- Closes the outer end of a robot's upper arm and holds the bar that carries its two ball joints.
- Datum: the shoulder axis; distances run along the arm tube's axis.
- Carbon tube, 56 mm outside and 53 mm inside, ends at 298. A notch for a 3 mm pin in its top side, centred 3.5 mm from the end, sets the angle.
- The ball bar is 18 mm round and 62 mm long. It lies across the arm at 350, 16 mm below the tube's axis, and must not turn or shift.
- Keep clear, from below: a cylinder of 12 mm radius lying across the arm at 315, 32 mm below the axis. A spring link swings through it.
- Load: up to 430 N across the arm at the ball bar, reversing at every pick.
- It rides at the end of a fast arm, so each gram costs drive torque.
- 300 a year, in a food hall.

Most of this piece is round, so it is turned from 6061-T6 bar and then milled on its underside.

A spigot of 52.8 mm goes 30 mm into the tube and leaves 0.1 mm all round for adhesive. Its bond covers π × 52.8 × 30 = 5,000 mm², ample for a 430 N load. A hole for the 3 mm pin matches the tube's notch.

To save mass the spigot is bored to 47 mm and the body to 32 mm, as far as 337. That leaves 4 mm of metal before the cross hole. The link's room is a milled notch of 14 mm radius, and 2 mm of wall remains between it and the core.

The 18 mm cross hole lies low in the body. Flats on both sides leave a 20 mm wide lug under it, 3 mm thick at its middle. A 4 mm hole from the end face takes a pin that locks the bar.

CAD program (OpenSCAD, mm):

```openscad
// Elbow. The plug that closes the arm tube; z runs along the arm, +x is its underside.

$fn = 96;
eps = 0.01;

ARM_LENGTH = 350;
BALL_DROP = 16;  // the elbow balls lie below the arm tube's axis
DOWEL_TIGHT = 0.015;  // a hole that keeps its m6 pin is reamed so much under size
KEY_PIN = 3;
KEY_PIN_LONG = 6;
KEY_PIN_AT = 3.5;
TUBE_D = 56;
TUBE_BORE = 53;
TUBE_X1 = 298;
BOND = 0.2;  // glue gap on the diameter
ELBOW_END = 366;
ELBOW_SPIGOT = 30;
ELBOW_BORE = 47;
ELBOW_CORE = 32;
ELBOW_FLOOR = 337;
NOTCH_R = 14;  // room for the spring link when the elbow folds
NOTCH_AT = [32, 315];
LUG_WIDE = 20;
LUG_ROOT = 21;
CROSSPIECE_D = 18;
ELBOW_PIN = 4;

r = TUBE_D / 2;
spigot = (TUBE_BORE - BOND) / 2;
z0 = TUBE_X1 - ELBOW_SPIGOT;

// A hole down from the origin, open at the top.
module bored(d, deep) {
    translate([0, 0, -deep])
        cylinder(d = d, h = deep + eps);
}

// A hole along y, right through the part, at (x, z).
module cross_hole(radius, x, z) {
    translate([x, 0, z])
        rotate([90, 0, 0])
            cylinder(r = radius, h = TUBE_D + 2, center = true);
}

module key_hole() {
    bored(KEY_PIN - DOWEL_TIGHT, KEY_PIN_LONG);
}

module elbow() {
    difference() {
        rotate_extrude()
            polygon([
                [0, ELBOW_FLOOR],
                [ELBOW_CORE / 2, ELBOW_FLOOR],
                [ELBOW_CORE / 2, TUBE_X1 + 6],
                [ELBOW_BORE / 2, TUBE_X1 - 1.5],
                [ELBOW_BORE / 2, z0],
                [spigot - 0.8, z0],
                [spigot, z0 + 0.8],
                [spigot, TUBE_X1],
                [r, TUBE_X1],
                [r, ELBOW_END - 1.5],
                [r - 1.5, ELBOW_END],
                [0, ELBOW_END]
            ]);

        cross_hole(NOTCH_R, NOTCH_AT[0], NOTCH_AT[1]);

        // flats beside the lug that holds the crosspiece
        for (s = [-1, 1])
            translate([LUG_ROOT, s * (LUG_WIDE + r) / 2 - r / 2, NOTCH_AT[1]])
                cube([r, r, ELBOW_END - NOTCH_AT[1] + eps]);

        cross_hole(CROSSPIECE_D / 2, BALL_DROP, ARM_LENGTH);

        translate([BALL_DROP, 0, ELBOW_END])
            bored(ELBOW_PIN, ELBOW_END - ARM_LENGTH);

        translate([-TUBE_D / 2, 0, TUBE_X1 - KEY_PIN_AT])
            rotate([0, -90, 0])
                key_hole();
    }
}

elbow();
```
